- Guides and separates three live cable clamps at one end of a 600 V starter.
- Datum: middle clamp's axis for x and y, cables coming from +y; z from the mounting plate.
- Clamps at x -30, 0, 30: steel cages 17 x 15, 41.5 high, undersides at z 76 when open, moving 11 forward. A tongue 12.6 x 2.5 at y 6.25 hangs 4 lower.
- Bars 12 x 3, back faces at z 93.5, enter from -y; the outer two may stand 0.7 off sideways.
- Cables: up to 70 mm² (10.9 diameter), one behind each bar and one in front. Pull 285 N; tightening torque 9 N m.
- Housing screws, 3.9 mm, at x ±15, y -4.5, inside 8.2 mm plastic sleeves that end at z 81 and restart at z 83.
- Room: x ±42.5, narrowing to ±41.9 at the front, z 74.5 to 129.7; transformers end at y -10.2. Lugs for phase barriers, 5.4 wide, stand in it at x ±15, from y 11.4 outward, up to z 78.5.
- 40 °C cabinet; 40,000 a year.

Three live poles 30 mm apart need walls between them and a guided cage in each, which suits one moulding in glass-filled PA6 V0.

Each pocket opens to the front, 18.4 x 16.4 mm, and narrows with draft to about 17.5 x 15.5 at its floor. The cage can slide but not turn, so the pocket takes the tightening torque. A slot in the floor lets the tongue through.

Between pockets, channels 8.6 mm wide come from front and back to take the screw sleeves. They leave walls of about 1.5 mm beside the pockets and a 2 mm web that steps round the screws and keeps the poles parted. The web is also what the sleeves grip.

Each cable has a funnel, 19 x 16.5 mm outside and about 13 x 12 at the pocket, so strands find the jaw. The cage is wider than this throat by about 2 mm a side, and bears there when a cable is pulled. Bar slots have 1.4 mm of play outside and 0.4 in the middle.

The part in FreeCAD (millimetres):

```python
"""Terminal housing. Its origin lies under the middle clamp's axis."""

import math

import FreeCAD as App
import Part
from FreeCAD import Vector

DRAFT = 0.5
POLE_PITCH = 30
POLES_X = (-POLE_PITCH, 0, POLE_PITCH)
TIE_X = POLE_PITCH / 2
TIE_Y = 89
TIE_BOSS_Z = 81
SINK_Z = 63.5
MODULE_H = 30
BAR_W = 12
BAR_T = 3
BAR_Z = SINK_Z + MODULE_H
CLAMP_Y, CLAMP_OPEN = 93.5, 11
CAGE_WALL = 2.2
CAGE_FLOOR = 6.5
CAGE_W = 12.6
CAGE_L = 15
GUARD_T = 2.5
GUARD_Y = (CAGE_L - GUARD_T) / 2
BLOCK_W, BLOCK_IN_Y, BLOCK_OUT_Y, BLOCK_BACK_Z, BLOCK_FRONT_Z = 83.2, 83.5, 106.5, 74.5, 129.5
MOUTH, MOUTHS_Z, CHANNEL_W, CHANNEL_Z = (19, 16.5), (86, 104), 8.6, 87
THROAT, THROATS_Z = (CAGE_W, 11.6), (87.8, 102.2)  # where the mouths meet the open jaws
WEB_T, CAGE_POCKET, GUARD_SLOT = 2, (CAGE_W + 2 * CAGE_WALL + 1.4, CAGE_L + 1.4), (CAGE_W + 1, GUARD_T + 0.4)
SLOT_PLAYS = (1.4, 0.4, 1.4)  # the outer bars stand where their modules put them
CAGE_SEAT_Z = BAR_Z - CLAMP_OPEN - CAGE_FLOOR
PANEL, PANEL_Z, RELIEF_DEPTH = (8, 23), 100.5, 3.3
BLOCK_GROOVES, BLOCK_GROOVE_W = ((115.5, 2), (122.7, 7.4)), 79  # middle and height


def pair(x, y):
    return [(-x, y), (x, y)]


def pad(start, end, size, spots, taper=DRAFT, on_end=False):
    """Solids from a rectangle or a diameter at each spot on level start to level end, narrowing by taper.

    Levels are heights in Z and spots are (x, y); on the ends, levels are in Y and spots are (x, z).
    """
    depth = abs(end - start)
    inset = depth * math.tan(math.radians(taper))
    if isinstance(size, tuple):
        x, z = size[0] / 2, size[1] / 2
        feature = Part.makeWedge(-x, 0, -z, -z + inset, -x + inset,
                                 x, depth, z, z - inset, x - inset)
    else:
        feature = Part.makeCone(size / 2, size / 2 - inset, depth, Vector(0, 0, 0), Vector(0, 1, 0))

    # The feature runs along +Y; turn it to run from start to end
    if on_end:
        angle = 0 if end > start else 180
    else:
        angle = 90 if end > start else -90
    way = App.Rotation(Vector(1, 0, 0), angle)
    solids = []
    for u, v in spots:
        base = Vector(u, start, v) if on_end else Vector(u, v, start)
        solids.append(feature.transformed(App.Placement(base, way).toMatrix()))
    return solids


def end_rectangle(x, y, z, size):
    """A rectangular wire across Y, centred on the point."""
    w, h = size[0] / 2, size[1] / 2
    return Part.makePolygon([Vector(x - w, y, z - h), Vector(x + w, y, z - h),
                             Vector(x + w, y, z + h), Vector(x - w, y, z + h),
                             Vector(x - w, y, z - h)])


REAR_CHANNELS = ((BLOCK_BACK_Z, TIE_BOSS_Z, (CHANNEL_W, 30), pair(TIE_X, 0)), (BLOCK_BACK_Z, CHANNEL_Z, (CHANNEL_W, 12), pair(TIE_X, 9)))
FRONT_CHANNELS = ((BLOCK_FRONT_Z, CHANNEL_Z + WEB_T, (CHANNEL_W, 20), pair(TIE_X, -2.5)),
                  (BLOCK_FRONT_Z, TIE_BOSS_Z + WEB_T, (CHANNEL_W, 12), pair(TIE_X, -5)))

inner, outer = BLOCK_IN_Y - CLAMP_Y, BLOCK_OUT_Y - CLAMP_Y
block = pad(BLOCK_FRONT_Z, BLOCK_BACK_Z, (BLOCK_W, outer - inner), [(0, (outer + inner) / 2)])[0]

# Pockets that guide the cages, and slots with a lead-in for the bars
block = block.cut(pad(BLOCK_FRONT_Z, CAGE_SEAT_Z, CAGE_POCKET, [(x, 0) for x in POLES_X]))
block = block.cut(pad(CAGE_SEAT_Z, BLOCK_BACK_Z, GUARD_SLOT, [(x, GUARD_Y) for x in POLES_X]))
for x, play in zip(POLES_X, SLOT_PLAYS):
    bar = [(x, BAR_Z + BAR_T / 2)]
    block = block.cut(pad(inner, 0, (BAR_W + play, BAR_T + play), bar, on_end=True))
    block = block.cut(pad(inner, inner + 1.5, (BAR_W + play + 2, BAR_T + play + 2), bar, taper=35, on_end=True))
for sizes in REAR_CHANNELS + FRONT_CHANNELS:
    block = block.cut(pad(*sizes))
block = block.cut(pad(TIE_BOSS_Z + WEB_T, TIE_BOSS_Z, 4.3, pair(TIE_X, TIE_Y - CLAMP_Y)))

# Two funnel mouths a pole, panels between them, grooves in front
for x in POLES_X:
    for mouth_z, throat_z in zip(MOUTHS_Z, THROATS_Z):
        mouth = end_rectangle(x, outer, mouth_z, MOUTH)
        throat = end_rectangle(x, CAGE_L / 2, throat_z, THROAT)
        block = block.cut(Part.makeLoft([mouth, throat], True, False))
block = block.cut(pad(outer, outer - RELIEF_DEPTH, PANEL, pair(TIE_X, PANEL_Z), taper=1, on_end=True))
for z, height in BLOCK_GROOVES:
    block = block.cut(pad(outer, outer - RELIEF_DEPTH, (BLOCK_GROOVE_W, height), [(0, z)], taper=1, on_end=True))

result = block.removeSplitter()
Part.show(result)
```
